Design the holder for a disposable separation column that an operator snaps in and out with one gloved hand.

It sits on the floor of an upright slot, which is our datum. The slot is 30.3 mm wide at the floor and 32 at its mouth, 49 deep, and open at top and bottom. Two M4 threads lie behind the floor, 50 above and below the middle. The column stands upright with its axis 25 mm in front of the floor. Its body is 24 in diameter and 50 long, with an 8 mm neck at each end.

A magnet moves on both sides of the slot and can pull the column toward the floor with 300 N, so nothing here may be magnetic. Expect saline drips and disinfectant. 150 a year.

Springy fingers, slits and two jaws in one non-magnetic piece, at this number, point to nylon powder printing in PA12.

A base of 21 by 110 by 8 mm takes the two screws, their heads sunk 3 mm. Two jaws, 54 mm apart, leave 2 mm at each end of the column's body. They are 29 mm wide to fit the slot and stop 6 mm short of its mouth.

Each neck passes a 7 mm throat and seats in an 8 mm round. Slits of 1.5 mm free a 3 mm finger on either side, which spreads by 0.5 mm as the neck goes through; the strain stays under 1 %. The mouth flares to 12 mm to guide the neck in.

The 300 N does not bear on the fingers. Behind each neck stands a solid web 5 mm wide and 15 mm long: 300 / (2 × 5 × 15) = 2 MPa.

The model, in CadQuery:

```python
"""Column holder, lying on its back: z = 0 is the slot's floor, Z points to the slot's mouth and Y points up."""

import math
import cadquery as cq

BOTH = (-1, 1)
CLEAR = {3: 3.4, 4: 4.5, 5: 5.5, 6: 6.6, 8: 9}
HOOD_EDGE = 3
HOOD_FLOOR = 4
HOLDER_W, HOLDER_L, HOLDER_T, HOLDER_SCREW_Z, HOLDER_SEAT = 21, 110, 8, 50, (8, 3)
JAW_W, JAW_L, JAW_OUT, JAW_ROOT, JAW_TIP, JAW_NOSE = 29, 43, 42, 27, 35, 7
COLUMN_Y, COLUMN_NECK, COLUMN_SNAP = -29, 8, 7  # COLUMN_Y counts from the back of the slot's 4 mm floor: the axis is 29 - 4 = 25 in front of the floor
FINGER_T, FINGER_SLIT = 3, 1.5  # each jaw holds the column's neck between two springy fingers


def make_column_holder():
    axis = -COLUMN_Y - HOOD_FLOOR
    jaws = (
        cq.Workplane("YZ")
        .polyline([(JAW_ROOT, HOLDER_T), (JAW_ROOT + 3, 0), (JAW_OUT, 0), (JAW_OUT, JAW_L), (JAW_TIP, JAW_L), (JAW_ROOT, axis)])
        .close()
        .extrude(JAW_W / 2, both=True)
        .mirror("XZ", union=True)
    )
    plan = (
        cq.Workplane("XY")
        .box(JAW_W, HOLDER_L, JAW_L, centered=(True, True, False))
        .edges("|Y")
        .chamfer(JAW_NOSE / 2)
    )

    # the column's neck, its snap-in mouth and the slits inside the fingers
    r = COLUMN_NECK / 2
    snap = COLUMN_SNAP / 2
    inner = r - FINGER_SLIT
    snap_z = axis + math.sqrt(r**2 - snap**2)
    inner_z = axis - math.sqrt(r**2 - inner**2)
    neck = (
        cq.Workplane("XZ")
        .moveTo(-inner, inner_z)
        .radiusArc((inner, inner_z), -r)
        .lineTo(inner, HOLDER_T)
        .lineTo(r, HOLDER_T)
        .lineTo(r, axis)
        .radiusArc((snap, snap_z), -r)
        .lineTo(snap, axis + JAW_NOSE)
        .lineTo(JAW_NOSE - 1, JAW_L)
        .lineTo(1 - JAW_NOSE, JAW_L)
        .lineTo(-snap, axis + JAW_NOSE)
        .lineTo(-snap, snap_z)
        .radiusArc((-r, axis), -r)
        .lineTo(-r, HOLDER_T)
        .lineTo(-inner, HOLDER_T)
        .close()
        .extrude(HOLDER_L / 2, both=True)
    )

    # the slits outside the fingers
    x = (COLUMN_NECK + FINGER_SLIT) / 2 + FINGER_T
    slits = (
        cq.Workplane("XZ")
        .pushPoints([(k * x, (HOLDER_T + JAW_L) / 2) for k in BOTH])
        .rect(FINGER_SLIT, JAW_L - HOLDER_T)
        .extrude(HOLDER_L / 2, both=True)
    )
    jaws = jaws.intersect(plan.cut(neck).cut(slits))

    plate = (
        cq.Workplane("XY")
        .box(HOLDER_W, HOLDER_L, HOLDER_T, centered=(True, True, False))
        .edges("|Z")
        .fillet(HOOD_EDGE)
        .faces(">Z")
        .workplane(origin=(0, 0, HOLDER_T))
        .pushPoints([(0, k * HOLDER_SCREW_Z) for k in BOTH])
        .cboreHole(CLEAR[4], *HOLDER_SEAT)
    )
    return plate.union(jaws)


result = make_column_holder()
```
